Seal between a clear lid and the electronics box that it closes, on a robot that works in rain and is hosed down afterwards.

Sizes in mm from the lid's centre:
- Lid: flat and stiff, 224 × 135.
- The box's rim is flat and level all round. Along the sides it runs from y = ±54.5 to ±64.5, where the sheet bends down, and across the ends from x = ±105 to ±117.
- Ten M3 screws pass through lid and seal: at x = ±108 with y = −40, 0 and 40, and at x = ±44, y = ±60. The six at the ends go into blind threads. The four at the sides go through the sheet into clinched nuts, which are open to the inside of the box.
- The rim is partly thin sheet, so the seal must close under light screw force.
- The lid is opened for service, and the seal should stay with it.
- 20 a year.

Light screw force on a thin sheet rim rules out solid rubber. Closed-cell foam closes with little pressure and doesn't soak up water. It is 2 mm thick and is squeezed to about 1.4 mm, or 30 %, which also takes up small steps in the rim.

Laser cutting from sheet makes it in one piece, so there are no corner joints to leak. The outside matches the lid at 224 × 135 mm, and the gasket is glued to the lid so that both come off together.

The opening is 206 × 110 mm. Along the sides the foam is 12.5 mm wide, of which 9.5 mm lies on the flat rim and 3 mm over the sheet's bend. At the ends it is 9 mm wide, of which 7 mm rests on the rim and 2 mm overhangs inward. The screws pass through 3.4 mm holes. The narrowest seal is at the end screws, with 1.3 mm of rim inside the hole, so those screws need even tightening.

At the four side screws the foam alone doesn't keep water out: with open nuts it can run down the lid's screw holes, through the 3.4 mm holes in the foam and along the threads into the box. A nylon patch on the screws slows it but is no sure seal. The box's designer is therefore asked to fit blind self-clinching M3 nuts in these four places, with 6 mm of thread below the sheet. They go into the same holes as open ones, so the foam's holes stay where they are.

The model, in OpenSCAD:

```openscad
// Lid gasket.

$fn = 96;

CLEAR = 3.4;  // M3
OPENING_R = 3;
LID = [224, 135];
LID_SCREW_X = 108;
LID_SCREW_Y = [-40, 0, 40];
LID_EDGE_SCREW = [44, 60];
LID_GASKET_T = 2;
LID_GASKET_OPENING = [206, 110];

function corners(x, y) = [for (i = [-1, 1], j = [-1, 1]) [i * x, j * y]];

LID_EDGE_SCREWS = corners(LID_EDGE_SCREW.x, LID_EDGE_SCREW.y);
LID_SCREWS = concat([for (i = [-1, 1], y = LID_SCREW_Y) [i * LID_SCREW_X, y]], LID_EDGE_SCREWS);
corner = 2;

module rounded_rectangle(size, r) {
    offset(r = r)
        square([size.x - 2 * r, size.y - 2 * r], center = true);
}

linear_extrude(height = LID_GASKET_T)
    difference() {
        rounded_rectangle(LID, corner);
        rounded_rectangle(LID_GASKET_OPENING, OPENING_R);
        for (point = LID_SCREWS)
            translate(point)
                circle(d = CLEAR);
    }
```
